Behind a robot's base, a housing encloses the battery board and the wiring of the main connector. It is clamped between the base's flat rear wall and a 133 × 72 mm connector plate. Datum: centre of the rear wall's mounting pattern, z outward.

- Four pillars, 75 mm long and 7 mm across flats, stand inside on 112 × 49 and hold the plate.
- A sponge gasket at each end is squeezed to 1 mm.
- The board is 48 × 54 mm, with its 54 mm side upright.
- Two M10 air unions with 9 mm of thread and 3 mm nuts enter from one side, clear of the connector's levers behind the plate.
- The housing lies between soft gaskets, so it needs its own M4 earth point.
- Dust and splashes.
- Yearly need: 300.

Open at both ends and constant in section, this is a length of rectangular tube. Sawn 6063-T6 needs no tool and no welded corner.

The 127 × 63.5 × 3.175 mm section leaves 57.15 mm of height inside, enough for the 54 mm board. It also takes the pillars in its corners and stays within the connector plate. The pillars are 75 mm long and the two gaskets take 2 mm, so the tube is cut to 73 mm.

Two 10.2 mm holes, 20 mm apart, take the air unions in one side, 47 mm from the inner end. Wall and nut together use 6.2 mm of their 9 mm thread. A 4.5 mm hole in the floor takes the earth screw.

After drilling, the piece is tumbled and painted. Inside, a 10 mm spot round the earth hole is masked, since paint would insulate the earth lug.

CAD program (CadQuery, mm):

```python
"""Connector box. z = 0 is the tube's inner end, 1 mm out from the base's rear wall; y points up."""

import cadquery as cq

GASKET = 1
CLEAR = {3: 3.4, 4: 4.5, 5: 5.5, 6: 6.6, 8: 9, 10: 11}
BOX_W = 127
BOX_H = 63.5
BOX_WALL = 3.175
BOX_R = 3.5
BOX_PILLAR = 75
BOX_EARTH = (-40, 30)
BOX_AIR, BOX_AIR_Z = [(-10, 0), (10, 0)], 47  # in the side at +x, clear of the connector's levers
UNION_HOLE = 10.2

BOX_LENGTH = BOX_PILLAR - 2 * GASKET
BOX_FLOOR = cq.Workplane("XZ", origin=(0, -BOX_H / 2, 0))
BOX_SIDE = cq.Workplane("YZ", origin=(BOX_W / 2, 0, BOX_AIR_Z))


def tube(inset=0):
    return (
        cq.Workplane("XY")
        .rect(BOX_W - 2 * inset, BOX_H - 2 * inset)
        .extrude(BOX_LENGTH)
        .edges("|Z")
        .fillet(BOX_R - inset)
    )


box = (
    tube()
    .cut(tube(BOX_WALL))
    .copyWorkplane(BOX_FLOOR)
    .pushPoints([BOX_EARTH])
    .hole(CLEAR[4], BOX_WALL + 1)
    .copyWorkplane(BOX_SIDE)
    .pushPoints(BOX_AIR)
    .hole(UNION_HOLE, BOX_WALL + 1)
)

result = box
```
